Where a robot's harness leaves the turret, it must be held before it loops across to the swinging lower arm. Otherwise each swing would work it against the edge of its hole.

Datum: the midpoint between two M6 threads, 40 mm apart on a level line, in a flat vertical iron face. The harness is a sleeved bundle, 28 mm thick. It comes out of a 48 mm hole whose centre is 40 mm above the datum, and runs straight out, square to the face, with its middle 38 mm above the datum. Hold it with cable ties at two places between 35 and 60 mm from the face. Beyond that it hangs free for about 600 mm.

Allow 50 N in any direction at the outer end, reversing with each swing. The ties must not creep along, and the sleeve must not be cut. Coolant mist; 300 a year.

The harness needs a shelf under it, 24 mm above the datum: 38 mm less half the bundle. One bent sheet does that, a foot on the face and a tongue standing out from it.

I cut it by laser from 4 mm S355 and bend it once by 90°, with an inside radius of 4 mm. The top of the tongue then lies at 24 mm.

The tongue is 28 mm wide, like the bundle, and ends 80 mm from the face. 50 N there gives 4 Nm at the bend, or 54 MPa, so the reversing load is harmless.

At 38 and 58 mm from the face both edges have notches, 6 mm wide and 3 mm deep. They stop the ties from creeping. The tongue's free corners are rounded by 4 mm, and the piece is tumbled before powder coating. That alone would not save the sleeve: the free harness bends over the tongue's end at each swing, and tumbling rounds the edge there by only some tenths of a millimetre. So the upper edge of that end has a radius of 2 mm, which runs right round both corners and back to the outer notches. It is milled on the flat blank, before the bend.

The foot is 56 × 25 mm with two 6.6 mm holes.

The model, in CadQuery:

```python
"""Cable guide. The origin is the brief's datum; z points out from the iron face, and y points down."""

import math
import cadquery as cq

BRACKET_T = 4
GUIDE_SCREWS = [(-20, 0), (20, 0)]
TIE_W = 6
TIE_NOTCH = 3
GUIDE_TIES = (30, 50)

TIP_R = 1.99  # 2 mm, less a hair, so that the rounding ends on the flat flank of each outer notch

t = BRACKET_T
c = math.cos(math.radians(45))

plate = (
    cq.Workplane("XY", origin=(0, -16, 0))
    .box(56, 25, t, centered=(True, False, False))
    .edges("|Z and >Y")
    .fillet(3)
    .faces(">Z")
    .workplane(origin=(0, 0, 0))
    .pushPoints(GUIDE_SCREWS)
    .hole(6.6)
)

# the bend has an inside radius of one thickness
tongue = (
    cq.Workplane("YZ")
    .moveTo(-16, 0)
    .threePointArc((-16 - 2 * t * c, 2 * t - 2 * t * c), (-16 - 2 * t, 2 * t))
    .lineTo(-16 - 2 * t, 2 * t + 72)
    .lineTo(-16 - t, 2 * t + 72)
    .lineTo(-16 - t, 2 * t)
    .threePointArc((-16 - t * c, 2 * t - t * c), (-16, t))
    .close()
    .extrude(14, both=True)
    .edges("|Y and >Z")
    .fillet(4)
)

# a notch in both edges for each cable tie
notches = (
    cq.Workplane("XZ", origin=(0, -16 - t, 2 * t))
    .pushPoints([(x, v) for x in (-14, 14) for v in GUIDE_TIES])
    .rect(2 * TIE_NOTCH, TIE_W)
    .extrude(t)
    .edges("|Y")
    .fillet(1)
)

guide = plate.union(tongue.cut(notches))

# the upper edge of the tongue's end; it runs on round both corners
guide = guide.edges(cq.selectors.NearestToPointSelector((0, -24, 80))).fillet(TIP_R)

result = guide
```
